We need the roller that guides and carries the rubber track of a 2.5 t demolition robot. There are twelve in a machine, 720 a year.

It turns on a fixed 25 mm axle between frame walls 134 mm apart, with a 2 mm thrust washer at each wall. Two bronze bushes, 32 mm outside and 30 long, and two shaft seals, 35 mm outside and 7 wide, go inside it. It is greased through an M8 nipple.

Measured from the track's middle, the belt has a smooth path out to 66 mm on each side. Two guide ribs stand up from that path, from 18 to 38 mm out and 18 mm high. The roller's axis lies 45 mm from the path.

Crossing a kerb, one roller may take half the machine, about 12.4 kN. It runs in mud, grit and water.

The ribs decide the shape. The roller bears on the path outside them and has a waist between. The treads are 90 mm in diameter and run from 42 to 64.5 mm out, so each rib has 4 mm at its side. The waist is 50 mm in diameter, which leaves 2 mm over the rib's top. The ribs then keep the belt on the rollers.

The total length of 129 mm leaves 0.5 mm of end play at each washer.

It is turned from solid C45 round bar of 95 mm and drilled through. Hollow bar won't do: at that size its bore starts at about 50 mm, which is the outside of the waist. One straight 32 mm bore takes both bushes, with a 35 mm seat 8 mm deep for a seal at each end. The 53 mm between the bushes holds grease, fed by the M8 hole through the 9 mm wall of the waist. There the nipple stays below the treads. Chamfers at the seats lead the seals in.

When the belt pushes sideways and has shifted by 4 mm, its ribs rub on the inner edges of the treads. Sharp edges would cut the rubber there, so they have a 2 mm chamfer, like the outer edges. Each tread then bears on the path over a width of 18.5 mm.

The model, in build123d:

```python
"""Roller."""

import math
from build123d import *

def polar(radius, angle, centre=(0, 0)):
    return (centre[0] + radius * math.cos(math.radians(angle)), centre[1] + radius * math.sin(math.radians(angle)))


def heading(a, b):
    return math.degrees(math.atan2(b[1] - a[1], b[0] - a[0]))


END_PLAY = 0.5  # at each end of the roller
LEAD_IN = 1
NIPPLE = 8
FRAME_HALF = 67
ROLLER_R, ROLLER_WAIST_R, ROLLER_TREAD = 45, 25, 42
ROLLER_AXLE_D = 25
ROLLER_BUSH_D = 32
WHEEL_SEALS = {25: 35, 40: 52}
WHEEL_SEAL_SEAT = 8
THRUST_WASHER_T = 2


def edges_through(points, closed=True):
    """Lines and arcs through corners, rounded or chamfered, and round lobes."""
    count = len(points)
    sense = math.copysign(1, sum(a[0] * b[1] - a[1] * b[0] for a, b in zip(points, points[1:] + points[:1])))
    lines = []
    for a, b in zip(points, points[1:] + points[:closed]):
        ra, rb = (sense * p[2] if len(p) == 4 else 0 for p in (a, b))
        out = heading(a, b) - 90 - math.degrees(math.asin((rb - ra) / math.dist(a[:2], b[:2])))
        lines.append([Vector(*polar(ra, out, a)), Vector(*polar(rb, out, b))])
    ways = [(b - a).normalized() for a, b in lines]
    corners = {}
    for k in range(not closed, count - (not closed)):
        point, before, after = points[k], lines[k - 1], lines[k]
        if len(point) == 3:
            back = -point[2] if point[2] < 0 else point[2] * math.tan(math.radians(ways[k - 1].get_angle(ways[k])) / 2)
            before[1], after[0] = before[1] - ways[k - 1] * back, after[0] + ways[k] * back
        if len(point) > 2:
            corners[k] = Edge.make_line(before[1], after[0]) if point[2] < 0 else Edge.make_tangent_arc(before[1], ways[k - 1], after[0])
    return [edge for k, line in enumerate(lines) for edge in ([corners[k]] if k in corners else []) + [Edge.make_line(*line)]]


def outline(points):
    face = Face(Wire(edges_through(list(points))))
    return face if face.normal_at().Z > 0 else -face


def disc(radius, at=(0, 0)):
    return Face(Wire.make_circle(radius, Plane((*at, 0))))


def pad(sketch, low, high, plane=Plane.XY, mode=Mode.ADD):
    """Extrudes one sketch or several from low to high above the plane."""
    sketches = sketch if isinstance(sketch, list) else [sketch]
    extrude([plane.offset(low) * s for s in sketches], high - low, dir=plane.z_dir, mode=mode)


def pocket(sketch, low, high, plane=Plane.XY):
    pad(sketch, low, high, plane, Mode.SUBTRACT)


def holes(spots, d, low=-300, high=300, plane=Plane.XY):
    pocket([disc(d / 2, spot) for spot in spots], low, high, plane)


def spin(profile, mode=Mode.ADD):
    """Revolves a profile of (radius, z) about Z."""
    revolve(Plane.XZ * outline(profile), Axis.Z, mode=mode)


FROM_TOP = Plane((0, 0, 0), (1, 0, 0), (0, 1, 0))  # sketch (x, -z), extruded along +Y
ROLLER_HALF = FRAME_HALF - THRUST_WASHER_T - END_PLAY


def sealed_bore(half, bush, seal):
    """The inside of the roller from the top down, with a seal's seat at each end."""
    end = [(seal / 2, half, -LEAD_IN), (seal / 2, half - WHEEL_SEAL_SEAT), (bush / 2, half - WHEEL_SEAL_SEAT, -0.5)]
    return end + [(r, -z, *edge) for r, z, *edge in reversed(end)]


with BuildPart() as roller:
    spin([(ROLLER_R, -ROLLER_HALF, -2), (ROLLER_R, -ROLLER_TREAD, -2), (ROLLER_WAIST_R, -ROLLER_TREAD), (ROLLER_WAIST_R, ROLLER_TREAD), (ROLLER_R, ROLLER_TREAD, -2),  # no sharp edge beside the ribs
          (ROLLER_R, ROLLER_HALF, -2), *sealed_bore(ROLLER_HALF, ROLLER_BUSH_D, WHEEL_SEALS[ROLLER_AXLE_D])])
    holes([(0, 0)], NIPPLE, 0, ROLLER_R, FROM_TOP)

result = roller.part
```
